The upper jaw of a leaf clamp, which also leads lamp light onto the leaf. Datum: middle of the 30 × 20 mm light opening, on the underside, x forward.
- Under it: a foam seal, 40 × 30, and a glass, 34 × 24 × 1 with 3 mm corners, set flush over the opening.
- On top: a lamp board, x = −33 to 23 and 38 wide, with M2.5 screws at (±19.5, ±13.5). Solder joints hang 2 mm below it round x = −26, 10 wide. Board and heat sink are 7.6 high, under a roof at z = 17.8.
- A cable clip on top: M2.5 at (−39, 5.5).
- Behind: a fork, 8.1 wide, from x = −66 to −47.5. The jaw slides back onto its 3 mm dowel at x = −62.5; an M3 screw crosses at x = −51.5. Both are at z = 6.3.
- Round it: a cover, inside x = −44.5 to 24.5 and y = ±27, with M3 screws from both sides at x = −39 and 12, z = 6.3.

The leaf pushes up with 13 N: the clamp's springs give 20 N, and friction in the guide takes the rest. Outdoors; 30 a year.

One milled block does the work of jaw, light well and heat path, so aluminium suits it; anodising protects it. The body is 68 × 53.6 mm and fits inside the cover. At 9.5 mm thick it leaves 0.7 mm between heat sink and roof.

The well goes straight through, with 3.1 mm corners for a small cutter. Below, a seat 34.4 × 24.4 × 1 mm takes the glass flush. Above, a pocket 2.5 mm deep clears the solder joints.

A tongue 8 mm wide runs back into the fork. Its slot is 3.04 mm high and open at the rear, so the jaw slides onto the dowel and one screw holds it. The tongue ends at x = −65.7, 0.3 mm short of the fork's floor. The screw has only 0.05 mm to spare each way in its hole, so with a tongue that reached the floor at x = −66, one slightly too long would keep the screw out. A 2.5 mm step under the rear leaves the tongue 7 mm high. At the 3.1 mm screw hole, even the springs' full 20 N × 51.5 mm gives about 19 MPa, far below the alloy's strength.

The model, in FreeCAD:

```python
"""Upper case. Light well, with the tongue that the fork grips."""

import math
import FreeCAD as App
import Part
from FreeCAD import Vector

PIN_D = 3
PIN_PLAY = 0.04
FRAME_TOP = 21
ARM_Z = 68
ARM_THICK = 9
HEAD_DOWEL_X = 87.5
HEAD_SCREW_X = 98.5
TONGUE_X = 84.3  # 0.3 short of the fork's floor, so that the screw alone sets the jaw's place
TONGUE_HALF = 4
WINDOW_X = 150
WINDOW = (30, 20)
GASKET_THICK = 3
GASKET_SQUEEZE = 0.9
CHAMBER_SIZE = (106, 57, 31)
LID_THICK, NECK_HEIGHT = 4, 6
COVER_SCREWS = (111, 162)
UPPER_X, UPPER_HALF, UPPER_STEP_X, UPPER_STEP, UPPER_THICK = (106, 174), 26.8, 126, 2.5, 9.5
GLASS = (34, 24, 1)
LAMP_SCREWS = [(x, y) for x in (-19.5, 19.5) for y in (-13.5, 13.5)]
LED_PADS_X = -26
LEAD_CLIP_AT = (-39, 5.5)
PITCH = {2: 0.4, 2.5: 0.45, 3: 0.5, 4: 0.7, 5: 0.8, 6: 1}
UP = Vector(0, 0, 1)
DOWN = Vector(0, 0, -1)
FAR = Vector(0, 1, 0)
CHAMBER_TOP = FRAME_TOP + CHAMBER_SIZE[2]
NECK_TOP = CHAMBER_TOP + LID_THICK + NECK_HEIGHT
UPPER_Z = NECK_TOP + 2 * (GASKET_THICK - GASKET_SQUEEZE)
ARM_MID = ARM_Z + ARM_THICK / 2


def corner_arcs(corners):
    """Start, middle and end of each corner (u, v[, radius]) of a closed outline."""
    out = []
    for k, c in enumerate(corners):
        here = Vector(c[0], c[1], 0)
        if len(c) < 3 or not c[2]:
            out.append((here, here, here))
            continue
        a, b = ((Vector(*corners[i % len(corners)][:2]) - here).normalize() for i in (k - 1, k + 1))
        half = a.getAngle(b) / 2
        out.append((here + a * (c[2] / math.tan(half)), here + (a + b).normalize() * (c[2] / math.sin(half) - c[2]), here + b * (c[2] / math.tan(half))))
    return out


def outline(corners):
    """A face in XY from corners with radii."""
    arcs = corner_arcs(corners)
    edges = []
    for (start, middle, end), following in zip(arcs, [*arcs[1:], arcs[0]]):
        if (end - start).Length > 1e-6:
            edges.append(Part.Arc(start, middle, end).toShape())
        if (following[0] - end).Length > 1e-6:
            edges.append(Part.LineSegment(end, following[0]).toShape())
    return Part.Face(Part.Wire(edges))


def rect(u0, u1, v0, v1, r=0):
    return [(u0, v0, r), (u1, v0, r), (u1, v1, r), (u0, v1, r)]


def centred(length, width, r=0, u=0):
    return rect(u - length / 2, u + length / 2, -width / 2, width / 2, r)


def both_sides(corners):
    """Closes half an outline by its mirror image in v."""
    return [*corners, *[(c[0], -c[1], *c[2:]) for c in reversed(corners)]]


def plan(corners, z0, z1):
    return outline(corners).translated(UP * z0).extrude(UP * (z1 - z0))


def side(corners, y0, y1):
    face = outline(corners).rotated(Vector(0, 0, 0), Vector(1, 0, 0), 90)
    return face.translated(FAR * y0).extrude(FAR * (y1 - y0))


def block(x, y, z):
    return Part.makeBox(x[1] - x[0], y[1] - y[0], z[1] - z[0], Vector(x[0], y[0], z[0]))


def hole(at, way, d, depth):
    return Part.makeCylinder(d / 2, depth, at, way)


def lathe(steps):
    """Revolves (radius, z) steps about Z."""
    points = [Vector(r, 0, z) for r, z in steps]
    return Part.Face(Part.makePolygon([*points, points[0]])).revolve(Vector(0, 0, 0), UP, 360)


def drill_depth(d, thread):
    return thread + 2 * PITCH[d]


def tapped(at, way, d, thread):
    """A blind thread over its tap drill's hole."""
    core, deep = (d - PITCH[d]) / 2, drill_depth(d, thread)
    tool = lathe([(0, 0), (d / 2, 0), (d / 2, thread), (core, thread), (core, deep), (0, deep + 0.6 * core)])
    tool.Placement = App.Placement(at, App.Rotation(UP, way))
    return tool


LEAF_WINDOW = centred(*WINDOW, 3.1)
GLASS_SEAT = centred(GLASS[0] + 0.4, GLASS[1] + 0.4, 3.1)
UPPER_OUTLINE = both_sides([(TONGUE_X - WINDOW_X, TONGUE_HALF, 2.2), (UPPER_X[0] - WINDOW_X, TONGUE_HALF, 2.1), (UPPER_X[0] - WINDOW_X, UPPER_HALF, 1), (UPPER_X[1] - WINDOW_X, UPPER_HALF, 1)])
LEAD_POCKET, LEAD_POCKET_DEPTH = centred(6.5, 12, 2.1, LED_PADS_X), 2.5
CROSS_Z, CROSS_HOLE, COVER_THREAD, LAMP_THREAD, LEAD_CLIP_THREAD = ARM_MID - UPPER_Z, 3.1, 6.5, 5, 4.5
DOWEL_SLOT = rect(TONGUE_X - WINDOW_X - 4, HEAD_DOWEL_X - WINDOW_X + PIN_D / 2 + 0.3, CROSS_Z - (PIN_D + PIN_PLAY) / 2, CROSS_Z + (PIN_D + PIN_PLAY) / 2, 1.5)

case = plan(UPPER_OUTLINE, 0, UPPER_THICK)
case = case.cut(block((TONGUE_X - WINDOW_X, UPPER_STEP_X - WINDOW_X), (-UPPER_HALF, UPPER_HALF), (0, UPPER_STEP)))
case = case.cut(plan(LEAF_WINDOW, 0, UPPER_THICK))
case = case.cut(plan(LEAD_POCKET, UPPER_THICK - LEAD_POCKET_DEPTH, UPPER_THICK))
case = case.cut(plan(GLASS_SEAT, 0, GLASS[2]))
case = case.cut(side(DOWEL_SLOT, -TONGUE_HALF, TONGUE_HALF))
case = case.cut(hole(Vector(HEAD_SCREW_X - WINDOW_X, -TONGUE_HALF, CROSS_Z), FAR, CROSS_HOLE, 2 * TONGUE_HALF))
case = case.cut(tapped(Vector(*LEAD_CLIP_AT, UPPER_THICK), DOWN, 2.5, LEAD_CLIP_THREAD))
for x, y in LAMP_SCREWS:
    case = case.cut(tapped(Vector(x, y, UPPER_THICK), DOWN, 2.5, LAMP_THREAD))
for x in COVER_SCREWS:
    for way in (-1, 1):
        case = case.cut(tapped(Vector(x - WINDOW_X, way * UPPER_HALF, CROSS_Z), Vector(0, -way, 0), 3, COVER_THREAD))

result = case.removeSplitter()
Part.show(result)
```
